A rubber track needs support between its end wheels, and these rollers press its lower run to the ground. Sizes count from the track's mid-plane.

- Track: 100 mm wide. Two rows of guide lugs stand 14 mm above its inner face and reach 19 mm to each side. Beyond them the face is flat.
- The fixed axle's centre lies 45 mm above the track's inner face.
- Axle: 15 mm, with a collar at -38 mm and a circlip at +36.3 mm. It carries two sealed ball bearings, 15 x 35 x 11 mm.
- A collar of 30 mm diameter on the axle begins at -45 mm.
- Load: 850 N on one roller, when the robot's whole weight rests there.
- Speed: 1.07 m/s at the track.
- Mud, grit and water, with no lubrication.
- Forty a year.

The height of the axle sets the diameter: 2 x 45 = 90 mm. I turn the roller from acetal bar, which needs no coating in wet mud and takes the bearings directly.

It is 84 mm wide, so it ends 3 mm short of the axle's collar. A groove 44 mm wide and 16 deep lets the lugs pass with 3 mm at each side and 2 mm below. The roller runs on the two bands beside it.

Each bearing goes in from its own end, up to a shoulder. The shoulders are 52 mm apart, which puts the bearings' outer faces 74 mm apart and leaves 0.3 mm of play on the axle's 74.3. Both seats lie beyond the groove, under full wall.

The outer rings turn with the roller, so they must grip: the bores are 34.85 mm for rings of 35. If one bearing takes all 850 N, its seat sees 850 / (35 x 11) = 2.2 MPa. The rims have 2 mm chamfers.

CAD program (CadQuery, mm):

```python
"""Road roller."""

import cadquery as cq

ROLLER_BEARING, ROLLER_SEATS = (15, 35, 11, 21.4), (-38, 25)  # 6202
ROLLER_BORE = ROLLER_BEARING[1] - 0.15
ROLLER_D = 90
ROLLER_W = 84
ROLLER_LIP_D = 29
ROLLER_GROOVE = (58, 44)

roller = (
    cq.Workplane("XY")
    .circle(ROLLER_D / 2)
    .extrude(ROLLER_W / 2, both=True)
    .edges("%CIRCLE")
    .chamfer(2)
)

# bearing seats on either side of the lip
roller = (
    roller.faces(">Z")
    .workplane()
    .hole(ROLLER_LIP_D)
    .faces(">Z")
    .workplane()
    .hole(ROLLER_BORE, ROLLER_W / 2 - ROLLER_SEATS[1])
    .faces("<Z")
    .workplane()
    .hole(ROLLER_BORE, ROLLER_W / 2 + ROLLER_SEATS[0] + ROLLER_BEARING[2])
)

# break the edges of the lip and of the bore's mouths
roller = roller.edges(cq.selectors.RadiusNthSelector(0)).chamfer(0.5)
roller = roller.faces("<Z or >Z").edges(cq.selectors.RadiusNthSelector(0)).chamfer(0.5)

groove = (
    cq.Workplane("XY")
    .circle(ROLLER_D / 2 + 1)
    .circle(ROLLER_GROOVE[0] / 2)
    .extrude(ROLLER_GROOVE[1] / 2, both=True)
)
roller = roller.cut(groove)  # for the guide lugs

result = roller
```
